A vision processor gives off 5 W inside the vented nose of a drone, which takes in air of up to 40 °C. We need the part that takes this heat from the chip and passes it to a small fan's air stream.

Take the board's component face as z = 0 and the chip's centre as the origin. The chip is 17 mm square and 1.6 mm high. A soft thermal pad of the same outline, 1 mm thick when free, lies on it and wants a light squeeze. The board has 2.4 mm holes at (-12, 12) and (12, -12). The fan is 30 × 30 × 7 mm, its near face is at z = 14, and it has 2.4 mm holes at all four (±12, ±12). Sockets on the board leave a 40 mm square free. We need 20,000 a year.

The part has to spread 5 W from a 17 mm chip into moving air, and also carry the fan. I die-cast it in A380, so that fins, feet and columns come in one shot and only four M2 threads are cut.

The 36 mm square plate starts at z = 2.4. Chip and free pad reach 2.6, so the pad is squeezed by 0.2 mm. Two feet stand on the board at its screw holes and set that height, so tightening the screws cannot crush the chip.

Eight fins at 4.4 mm pitch taper from 1.8 mm, with 2° of draft a side. The outer four are only 14 mm long, to clear the corner columns. Fins and plate offer about 44 cm². At an assumed 40 W/m²K that is 5 / (40 × 0.0044) = 28 K above the air.

The columns rise to 14 mm and the fins stop at 13, so the fan rests on the columns alone.

CAD program (build123d, mm):

```python
"""Heat sink."""

import math
from functools import cache
from build123d import *

DRAFT, CAST_DRAFT = 1.0, 1.5
PITCH = {2: 0.4, 3: 0.5, 4: 0.7}  # ISO metric coarse
SINK_FOOT = 2.4
SINK_SIZE = 36
SINK_H = 14
FAN_SCREWS, SINK_SCREWS = [(-12, -12), (12, 12)], [(-12, 12), (12, -12)]
CUT = Mode.SUBTRACT
CENTRE = [(0, 0)]


def rect(w, h, x=0, y=0):
    return span(x - w / 2, x + w / 2, y - h / 2, y + h / 2)


def span(x0, x1, y0, y1):
    return [(x0, y0), (x1, y0), (x1, y1), (x0, y1)]


def outline(points, r=0, inset=0):
    """The face inside the points, set in by inset, its corners rounded to r."""
    points = [Vector(p) for p in points]
    if sum(a.cross(b).Z for a, b in zip(points, points[1:] + points[:1])) < 0:
        points.reverse()
    corners = []
    for before, p, after in zip(points[-1:] + points, points, points[1:] + points[:1]):
        u, v = (p - before).normalized(), (after - p).normalized()
        turn = math.atan2(u.cross(v).Z, u.dot(v))
        p += Vector(0, 0, 1).cross(u + v) * (inset / (1 + u.dot(v)))
        radius = max(r - inset * math.copysign(1, turn), 0.4) if r else 0
        reach = radius * math.tan(abs(turn) / 2)
        corners.append((p - u * reach, p + (v - u).normalized() * radius * (1 / math.cos(turn / 2) - 1), p + v * reach))
    edges = []
    for corner, following in zip(corners, corners[1:] + corners[:1]):
        edges += [Edge.make_three_point_arc(*corner)] if r else []
        edges.append(Edge.make_line(corner[2], following[0]))
    return Face(Wire(edges))


def lean(height, draft):
    return abs(height) * math.tan(math.radians(draft))


def tiers(points, levels, r=0, at=Plane.XY, mode=Mode.ADD):
    """Loft of one outline through levels of (height, inset)."""
    return loft([at.offset(z) * outline(points, r, inset) for z, inset in levels], ruled=True, mode=mode)


def pad(points, z0, z1, r=0, draft=DRAFT, at=Plane.XY, mode=Mode.ADD):
    """Drafted extrusion, full size at z0."""
    return tiers(points, [(z0, 0), (z1, lean(z1 - z0, draft))], r, at, mode)


def turned(profile, spots=CENTRE, at=Plane.XY, mode=Mode.ADD):
    """A profile of (radius, height) revolved at each spot."""
    solid = Solid.revolve(Plane.XZ * Face(Wire.make_polygon(profile)), 360, Axis.Z)
    add([at.location * Pos(x, y) * solid for x, y in spots], mode=mode)


def posts(d, z0, z1, spots=CENTRE, draft=DRAFT, at=Plane.XY, mode=Mode.ADD):
    """Drafted round bosses, d across at z0."""
    turned([(0, z0), (d / 2, z0), (d / 2 - lean(z1 - z0, draft), z1), (0, z1)], spots, at, mode)


def holes(d, z0, z1, spots=CENTRE, draft=0, at=Plane.XY):
    posts(d, z0, z1, spots, draft, at, CUT)


def drill(at, along, d, depth, **more):
    return {"at": list(at), "along": list(along), "d": d, "depth": depth, **more}


def tap(at, along, size, length):
    return drill(at, along, size - PITCH[size], length + 3 * PITCH[size], tap=size, tap_depth=length)


def drilled(table):
    """Cuts a table of drilled, reamed and tapped holes."""
    for hole in table:
        at, r, depth = Plane(hole["at"], z_dir=hole["along"]), hole.get("ream", hole["d"]) / 2, hole["depth"]
        turned([(0, -0.5), (r, -0.5), (r, depth), (0, depth + 0.6 * r)], at=at, mode=CUT)
        if "tap" in hole:
            holes(hole["tap"], -0.5, hole["tap_depth"], at=at)


SINK_HOLES = [*[tap((x, y, SINK_H), (0, 0, -1), 2, 6) for x, y in FAN_SCREWS], *[tap((x, y, 0), (0, 0, 1), 2, 5.5) for x, y in SINK_SCREWS]]


@cache
def make_heat_sink(cast=False):
    with BuildPart() as sink:
        pad(rect(SINK_SIZE, SINK_SIZE), SINK_FOOT, SINK_FOOT + 2.5, 3, 3)
        for y in (-6.6, -2.2, 2.2, 6.6):
            pad(rect(SINK_SIZE - 2, 1.8, 0, y), SINK_FOOT + 2, SINK_H - 1, draft=2)
        for y in (-15.4, -11, 11, 15.4):
            pad(rect(14, 1.8, 0, y), SINK_FOOT + 2, SINK_H - 1, draft=2)
        posts(5.4, SINK_FOOT, SINK_H, FAN_SCREWS + SINK_SCREWS, CAST_DRAFT)
        posts(4.6, SINK_FOOT, 0, SINK_SCREWS, 3)
        if not cast:
            drilled(SINK_HOLES)
    return sink.part


result = make_heat_sink()
```
